Each drive wheel of a cleaning robot needs a housing that carries its axle on the side of a steel drive box. Distances run outward from the box's faced seat.

- Box: bore ø56, four M6 threads on a ø78 circle, at 45° to the vertical.
- Bearings: two 6204 (20 × 47 × 14) with a 10 mm spacer between their inner rings; the first starts at 1 mm.
- Axle collar ø26 passes through on the box side; a ø45 coupling ends 7 mm inside the seat.
- The wheel turns round the housing in a recess ø146, whose floor lies at 49 mm.
- Wheel ø200: load 640 N at 45 mm, and up to 320 N sideways at the tread in turns.
- The axle must run true to the box's bore.
- Indoor dust; 40 a year.

With bearing centres at 8 and 32 mm, the outer bearing takes 640 × 37 / 24 = 990 N, and 320 × 100 / 24 = 1,330 N more in a turn. That is only 3.5 MPa on its seat, so 6061 aluminium does. What matters is alignment: bore, flange face and spigot are turned in one chucking, the last two from behind the flange.

The spigot is 5 mm long, 0.04 under the box's bore, and ends 2 mm short of the coupling. Inside it a shoulder with a 40 mm throat stops the first bearing and lets the collar through. At the open end a circlip groove, 49.5 across, holds the second bearing with 0.3 mm of end play, 0.2 ahead of the groove and 0.1 for the 1.75 mm clip within it, so no threaded cover is needed. Both ends stay open to dust, so the bearings must be sealed ones, 6204-2RS. About 5 mm of metal stands outside the groove against side loads.

The barrel is 60 in diameter, which leaves 6.5 mm round the bearings, and 46 long, 3 mm short of the turning wheel. The 96 mm flange is 10 thick and takes four M6 screws.

The model, in CadQuery:

```python
"""Bearing housing."""

import cadquery as cq

CLEAR = {3: 3.4, 4: 4.5, 5: 5.5, 6: 6.6, 8: 9, 10: 11}
LEAD_IN = 0.5
BEARING_D = 47
BEARING_W = 14
SPACER_L = 10
HOUSING_SPIGOT, HOUSING_SPIGOT_L, HOUSING_FLANGE, HOUSING_FLANGE_T, HOUSING_PCD = 56, 5, 96, 10, 78
HOUSING_D, HOUSING_L, HOUSING_THROAT, HOUSING_SHOULDER = 60, 46, 40, 1
CIRCLIP_D = 49.5
CIRCLIP_GROOVE = 1.85
END_PLAY = 0.2
CIRCLIP_Z = HOUSING_SHOULDER + 2 * BEARING_W + SPACER_L + END_PLAY


def lathe(profile):
    """Revolves a half section (radius, z) about the Z axis."""
    return cq.Workplane("XZ").polyline(profile).close().revolve(360, (0, 0, 0), (0, 1, 0))


spigot, flange, barrel, bore = HOUSING_SPIGOT / 2 - 0.02, HOUSING_FLANGE / 2, HOUSING_D / 2, BEARING_D / 2
housing = lathe([
    (HOUSING_THROAT / 2, -HOUSING_SPIGOT_L), (spigot - LEAD_IN, -HOUSING_SPIGOT_L), (spigot, LEAD_IN - HOUSING_SPIGOT_L), (spigot, 0), (flange, 0),
    (flange, HOUSING_FLANGE_T), (barrel, HOUSING_FLANGE_T), (barrel, HOUSING_L - LEAD_IN), (barrel - LEAD_IN, HOUSING_L), (bore + LEAD_IN, HOUSING_L),
    (bore, HOUSING_L - LEAD_IN), (bore, HOUSING_SHOULDER), (HOUSING_THROAT / 2, HOUSING_SHOULDER),
])
circlip_groove = cq.Workplane("XY", origin=(0, 0, CIRCLIP_Z)).circle(CIRCLIP_D / 2).extrude(CIRCLIP_GROOVE)
flange_holes = (
    cq.Workplane("XY")
    .polarArray(HOUSING_PCD / 2, 45, 360, 4)
    .circle(CLEAR[6] / 2)
    .extrude(HOUSING_FLANGE_T)
)

result = housing.cut(circlip_groove).cut(flange_holes)
```
